To carry a hand crank clear of other controls, this piece plugs onto a drive shaft and holds the crank's slipping clutch. The shaft ends in a 10.9 mm square, of which the last 16 mm are to be used; the datum is the start of those 16 mm. The clutch's first friction ring bears at 72 mm. Then follow the crank's 6 mm web, bored 18 mm, between two 1 mm rings of 27 mm outside diameter; a 4 mm washer with a 13 mm square hole, which must turn with this piece; three disc springs of 12.2 mm bore, 5 mm high together; and an M12 nut 14.4 mm high. The springs press with 2,850 N and the clutch slips at 10 Nm. It is pulled off by hand in a wet workshop. Quantity: 40 a year.

The piece is a stepped bar in C45, turned and blackened. A broached 11 mm square, 16 mm deep, slides over the shaft with 0.1 mm of play. An 11 mm pilot hole runs 6 mm deeper, so the broach can pass its chips.

The body is 34 mm and then 38 mm across, with a groove turned down to 28 mm between them. Its end at 72 mm is a shoulder wide enough to back the whole 27 mm friction ring.

Beyond it, a 17.94 mm journal lets the crank's web turn when the clutch slips. The journal's end is milled to a 12.9 mm square, which makes the washer turn with the extension, so that both faces of the web rub. An M12 stud carries springs and nut and ends at 106 mm, past the nut. The springs load it to only 2,850/84 = 34 MPa.

The model, in FreeCAD:

```python
"""Extension."""

import FreeCAD as App
import Part
from FreeCAD import Vector


def steps(z, *rungs, edge=0.5):
    """Outline of a stepped shaft from (diameter, end) rungs, with its edges broken; of a bore, if edge is negative."""
    points, sizes = [], [None, *(d for d, _ in rungs), None]
    for before, (d, end), after in zip(sizes, rungs, sizes[2:]):
        first, last = (edge * bool(d and (other is None or (d - other) / edge > 2)) for other in (before, after))
        points += [(d / 2 - first, z), (d / 2, z + abs(first)), (d / 2, end - abs(last)), (d / 2 - last, end)]
        z = end
    return list(dict.fromkeys(points))


RUN = 0.06
SHAFT_SQUARE, EXTENSION_L, SOCKET_L = 11, 72, 16
CLUTCH_BORE = 18
CLUTCH_WEB = 6
CLUTCH_SQUARE = 13
CLUTCH_T = 4
LINING_T = 1


def turn(outside, grooves=()):
    points = [(0, outside[0][1]), *outside, (0, outside[-1][1])]
    section = Part.makePolygon([Vector(r, 0, z) for r, z in points + points[:1]])
    shape = Part.Face(section).revolve(Vector(0, 0, 0), Vector(0, 0, 1), 360)
    for d, z, width in grooves:
        ring = Part.makeCylinder(d, width, Vector(0, 0, z)).cut(Part.makeCylinder(d / 2, width, Vector(0, 0, z)))
        shape = shape.cut(ring)
    return shape.removeSplitter()


def square_bar(size, z0, z1):
    return Part.makeBox(size, size, z1 - z0, Vector(-size / 2, -size / 2, z0))


def cut_square(shape, size, z0, z1):
    """Leaves a square of a round end."""
    waste = square_bar(3 * size, z0, z1).cut(square_bar(size, z0, z1))
    return shape.cut(waste)


CLUTCH_END = EXTENSION_L + CLUTCH_WEB + 2 * LINING_T
EXTENSION_SQUARE = (CLUTCH_SQUARE - 0.1, CLUTCH_END - 0.5, CLUTCH_END + CLUTCH_T - 1)
EXTENSION = steps(0, (34, 24), (38, EXTENSION_L), (CLUTCH_BORE - RUN, EXTENSION_SQUARE[2]), (12, CLUTCH_END + 26))

extension = turn(EXTENSION, grooves=[(28, 16, 8)])  # grooves as (root diameter, z, width)
extension = cut_square(extension, *EXTENSION_SQUARE)
extension = extension.cut(Part.makeCylinder(SHAFT_SQUARE / 2, SOCKET_L + 6))  # socket's pilot
extension = extension.cut(square_bar(SHAFT_SQUARE, 0, SOCKET_L))

result = extension.removeSplitter()
Part.show(result)
```
